- Front panel of a robotic mower. It leads a dock's two contact blades inside and takes bumps.
- Datum: x forward from the rear axle, z up from the ground, y from the centreline.
- It fills an opening in the shell (3.5 mm wall, mid-face at x = 361 to 369): half width 73 at z = 142, growing to 133 at z = 33.
- Blades enter at y = ±35, z = 120, and may stand 8 mm high or low. The contact holder's front is at x = 342.6.
- The tub's floor is at z = 92, with bosses for two 4.2 mm screws at x = 304, y = ±39. Its front wall is at x = 314.
- Caster wheels sweep 58 mm round x = 278, y = ±96, below z = 75. Their forks sweep 38 mm, below z = 85.
- A bump presses with up to 117 N.
- Sun, rain and wet grass. 20,000 a year.

The panel must guide blades and pass a bump on without loading its two screws. I mould it in ASA, which stands the sun, and draw it forward off its core. The two screw holes lie across that draw, so a slide forms them from below.

Each funnel narrows to a throat of 50 x 24 mm, which leaves room for a blade 8 mm off its height. A shelf runs back under the tub's floor and takes the screws from below. Five ribs above it end 0.1 mm from the tub's front wall, so a bump goes straight there. Even if only 3 mm of their height bears, 117 N over 5 x 1.8 x 3 mm gives 4.3 MPa.

That keeps the thrust off the screws, but not the tilt. A wall meets the panel at its foot, 60 mm below the ribs, and levers the shelf's rear edge up against the tub's floor, 28 mm behind the screws. This pulls them with 117 x 60 / 28 = 251 N, or 125 N each. So they don't go unloaded, but with some 10 mm of thread in the tub each sees only about 1 MPa of shear there.

A flange behind the shell closes the side seams. Eight flutes at 26 mm pitch run down the lower face. The back follows them, which makes the wall a stiff corrugation. Small teeth form the lower edge.

The part in CadQuery (millimetres):

```python
"""Nose."""

import math
import cadquery as cq

WALL = 3.5  # shell and nose
DRAFT = 1.0
THIN_CORNER_R = 1.2
ROOT_R = 0.8
HEM_Z = 33
HEM = [(x, y, HEM_Z) for x, y in [(369, 0), (365, 56), (354, 101), (338, 133), (309, 157), (270, 168), (222, 173), (187, 175), (162, 176), (141, 177), (122, 178),
                                  (100, 178), (70, 178), (35, 178), (0, 178), (-35, 177), (-70, 175), (-104, 165), (-120, 120), (-122, 58), (-123, 0)]]
BAND_FOOT = [(361, 0, 146), (357, 55, 146), (345, 98, 147), (327, 127, 151), (300, 145, 157), (268, 151, 165), (220, 156, 177), (185, 157, 185), (162, 153, 191), (143, 143, 197), (124, 138, 202),
             (100, 136, 207), (70, 135, 213), (35, 134, 218), (0, 133, 220), (-35, 131, 220), (-64, 128, 220), (-88, 120, 220), (-100, 99, 220), (-104, 55, 220), (-105, 0, 220)]
NOSE_TOP_Z, NOSE_TOP_Y, NOSE_FOOT_Y = 142, 73, 133
NOSE_PROUD, NOSE_FOOT_Z, TOOTH_Z = 1.2, 37.5, 31.5
FLUTES, FLUTE_PITCH, FLUTE_TOP, FLUTE_DEEP = 8, 26, 72, 7
FLUTE_TOOTH, END_TOOTH = (6.6, 5.5), (8.4, 7.2)  # width at the root and at the tip
SLOT_X, MOUTH_X, SLOT_R = 347, 368, 4
SLOT = [(12, 108), (58, 108), (62, 115), (55, 132), (12, 132)]  # throat of a charging funnel, y and z
FUNNEL = [(3, 97), (74, 97), (86, 110), (72, 139), (3, 138)]  # its mouth
NOSE_SCREWS = [(304, 39), (304, -39)]
SHELF_BACK, SHELF_Y, NOSE_BUTT_Z = 276, 56, 101
SPLIT_Z = 160  # tub below, top cover above
RIM_X = 113
RIM_L = 406
FLOOR_Z = 92
GROMMET_Z = 143
CLEAR = 4.6


def tan(degrees):
    return math.tan(math.radians(degrees))


def outline(points, radius=0.0, corners=None):
    """A closed wire through points in space; radius rounds all corners, or those listed."""
    wire = cq.Wire.makePolygon([cq.Vector(*p) for p in points], close=True)
    if not radius:
        return wire
    face = cq.Face.makeFromWires(wire)
    vertices = face.Vertices()
    if corners:
        vertices = [min(vertices, key=lambda v: (v.Center() - cq.Vector(*points[k])).Length) for k in corners]
    return face.fillet2D(radius, vertices).outerWire()


def between(*wires):
    """The solid that runs straight from each outline to the next."""
    return cq.Solid.makeLoft(list(wires), True)


def solids(*shapes):
    """Several solids on one workplane."""
    return cq.Workplane().newObject(list(shapes))


UP = (0, 0, 1)


def heading(half, k):
    if k in (0, len(half) - 1):
        return cq.Vector(0, 1 if k == 0 else -1, 0)
    a, p, b = (cq.Vector(*half[i]) for i in (k - 1, k, k + 1))
    return ((p - a).normalized() * (b - p).Length + (b - p).normalized() * (p - a).Length).normalized()


def nose_outline(x, grow, top=NOSE_TOP_Z, foot=15):
    flare = (NOSE_FOOT_Y - NOSE_TOP_Y) / (NOSE_TOP_Z - HEM_Z)
    half = lambda z: NOSE_TOP_Y + (NOSE_TOP_Z - z) * flare + grow * math.hypot(1, flare)
    return outline([(x, -half(foot), foot), (x, half(foot), foot), (x, half(top + grow), top + grow), (x, -half(top + grow), top + grow)], 10, (2, 3))


def prow(depth):
    """All that lies behind the front wall, from a depth under it."""
    def rim(z):
        half = []
        for k, (a, b) in enumerate(zip(HEM[:7], BAND_FOOT)):
            p = cq.Vector(*a) + (cq.Vector(*b) - cq.Vector(*a)) * ((z - a[2]) / (b[2] - a[2]))
            half.append(p - heading(HEM, k).cross(cq.Vector(*UP)) * depth)
        line = [cq.Vector(p.x, -p.y, z) for p in half[:0:-1]] + half
        return cq.Wire.assembleEdges([cq.Edge.makeSpline(line), cq.Edge.makeLine(line[-1], line[0])])
    return between(rim(-2), rim(175))


def front_x(y, z):
    """Where the nose's face stands."""
    x = [a[0] + (b[0] - a[0]) * (z - a[2]) / (b[2] - a[2]) for a, b in zip(HEM[:3], BAND_FOOT)]
    return x[0] + NOSE_PROUD - (x[0] - x[2]) * (abs(y) / HEM[2][1]) ** 2.2


FLUTE_YS = [(k - (FLUTES - 1) / 2) * FLUTE_PITCH for k in range(FLUTES)]


def flute(y, grow=0.0):
    """A groove in the nose's face, which deepens and narrows toward the tooth at its foot."""
    def rim(z, deep, floor):
        x, mouth = front_x(y, z), floor + 4 + grow
        return outline([(x - deep - grow, y - floor - grow, z), (x - deep - grow, y + floor + grow, z), (x + 6, y + mouth, z + 0.1 * (deep + grow + 6)), (x + 6, y - mouth, z + 0.1 * (deep + grow + 6))])
    return between(rim(1, FLUTE_DEEP + 5, 0.2), rim(FLUTE_TOP + grow, 4, 6.6))


def funnel(side, grow=0.0):
    """What leads a blade of the dock into its slot."""
    def rim(points, x):
        wire = outline([(x, side * y, z) for y, z in points], SLOT_R)
        return wire.offset2D(grow)[0] if grow else wire
    return between(rim(SLOT, SLOT_X - grow), rim(FUNNEL, MOUTH_X - grow))


def throat(side, length=7):
    """The slot behind a funnel, which narrows by its draft."""
    wire = outline([(SLOT_X, side * y, z) for y, z in SLOT], SLOT_R)
    return between(wire, wire.offset2D(-length * tan(DRAFT))[0].translate(cq.Vector(-length, 0, 0)))


def tub_front(z):
    """The outside of the tub's front wall."""
    return RIM_X + RIM_L / 2 - 1 - (SPLIT_Z - 7 - z) * tan(DRAFT)


TUB_FRONT = tub_front(GROMMET_Z)


def nose_room():
    """What the nose leaves hollow behind it."""
    room = (
        cq.Workplane(obj=prow(WALL - NOSE_PROUD))
        .intersect(between(nose_outline(280, 1.9, 174, -1), nose_outline(380, -7.1, 174, -1)))  # this step leans 5 degrees: the mould's halves shut on it
        .edges().filter(lambda edge: edge.BoundingBox().zlen > 100 and edge.Center().x > TUB_FRONT)
        .fillet(THIN_CORNER_R)
        .union(cq.Workplane(obj=prow(WALL + 2.8)))
    )
    flutes = [flute(y, 2.6) for y in FLUTE_YS]
    old_edges = cq.Compound.makeCompound([edge for shape in (room.val(), *flutes) for edge in shape.Edges()])

    def is_brim(edge):
        """A long edge where a flute breaks through the face of the room."""
        if edge.Length() <= FLUTE_PITCH:
            return False
        return cq.Vertex.makeVertex(*edge.positionAt(0.5).toTuple()).distance(old_edges) > 1e-3

    return (
        room.cut(solids(*flutes))
        .edges().filter(is_brim).fillet(ROOT_R)
        .cut(solids(funnel(1, 3), funnel(-1, 3)))
    )


def web(y, *ends):
    return between(*(outline([(x, y - w, z0), (x, y + w, z0), (x, y + w, z1), (x, y - w, z1)]) for x, w, z0, z1 in ends))


def make_nose():
    flange = cq.Workplane(obj=prow(WALL + 0.6)).intersect(between(nose_outline(300, 7, NOSE_TOP_Z - 12), nose_outline(380, 6, NOSE_TOP_Z - 12)))  # behind the shell
    nose = (
        cq.Workplane(obj=prow(-NOSE_PROUD))
        .intersect(between(nose_outline(300, 0.1), nose_outline(380, -0.9)))
        .union(flange)
        .cut(nose_room())
        .cut(solids(*[flute(y) for y in FLUTE_YS], funnel(1), funnel(-1)))
        .cut(solids(throat(1), throat(-1)))  # the throats run on flush from the funnels
    )

    edge = [(-160, 0), (-160, TOOTH_Z - 3), (-136, TOOTH_Z - 3), (-136, TOOTH_Z), (-123, TOOTH_Z), (-123, NOSE_FOOT_Z)]
    for y in [-FLUTE_YS[-1] - 20, *FLUTE_YS, FLUTE_YS[-1] + 20]:  # small teeth; those under the flutes are no wider than their floors
        root, tip = FLUTE_TOOTH if y in FLUTE_YS else END_TOOTH
        edge += [(y - root / 2, NOSE_FOOT_Z), (y - tip / 2, TOOTH_Z), (y + tip / 2, TOOTH_Z), (y + root / 2, NOSE_FOOT_Z)]
    edge += [(-y, z) for y, z in edge[5::-1]]
    nose = nose.cut(between(*(outline([(x, y, z + rise) for y, z in edge]) for x, rise in ((300, -0.5), (380, 0.5)))))

    # pad for the gate, in the seam
    pad = cq.Workplane("XY", origin=(front_x(0, NOSE_TOP_Z) - 1.7, 0, NOSE_TOP_Z - 2)).box(2.2, 12, 1.65, centered=(True, True, False))
    nose = nose.union(pad)

    # shelf under the tub's floor with its gussets, and ribs that take a bump straight to the tub's front wall
    root = front_x(0, FLOOR_Z)
    shelf = web(0, (root, SHELF_Y + 1, FLOOR_Z - 3.55, FLOOR_Z + 0.5), (SHELF_BACK, SHELF_Y, FLOOR_Z - 2.75, FLOOR_Z - 0.3))
    rib_ys = [k * FLUTE_PITCH for k in range(-2, 3)]
    gussets = [web(y, (root, 1.6, FLUTE_TOP - 12, FLOOR_Z - 1), (SHELF_BACK + 2, 0.8, FLOOR_Z - 4, FLOOR_Z - 1)) for y in rib_ys]
    butts = [web(y, (root, 1.4, FLOOR_Z - 1, NOSE_BUTT_Z + 1), (tub_front(NOSE_BUTT_Z) + 0.1, 0.9, FLOOR_Z - 1, NOSE_BUTT_Z)) for y in rib_ys]
    behind_face = prow(WALL / 2 - NOSE_PROUD)
    shelf_root = cq.selectors.BoxSelector((root - 25, -SHELF_Y - 4, FLOOR_Z - 6), (root + 8, SHELF_Y + 4, FLOOR_Z + 2), boundingbox=True)
    nose = (
        nose.union(cq.Workplane(obj=shelf).intersect(behind_face))
        .edges(shelf_root).fillet(THIN_CORNER_R)
    )

    def is_rib_root(edge):
        c = edge.Center()
        return FLOOR_Z - 4 <= c.z <= FLOOR_Z + 1 and abs(c.y) <= SHELF_Y and edge.BoundingBox().xlen > 40

    ribbed = (
        cq.Workplane(obj=shelf)
        .union(solids(*gussets, *butts))
        .edges().filter(is_rib_root).fillet(ROOT_R)
        .cut(solids(funnel(1, 1.5), funnel(-1, 1.5)))
        .intersect(behind_face)
    )
    screws = cq.Workplane("XY", origin=(0, 0, FLOOR_Z + 1)).pushPoints(NOSE_SCREWS).circle(CLEAR / 2).extrude(-6)
    return nose.union(ribbed).cut(screws)


result = make_nose()
```
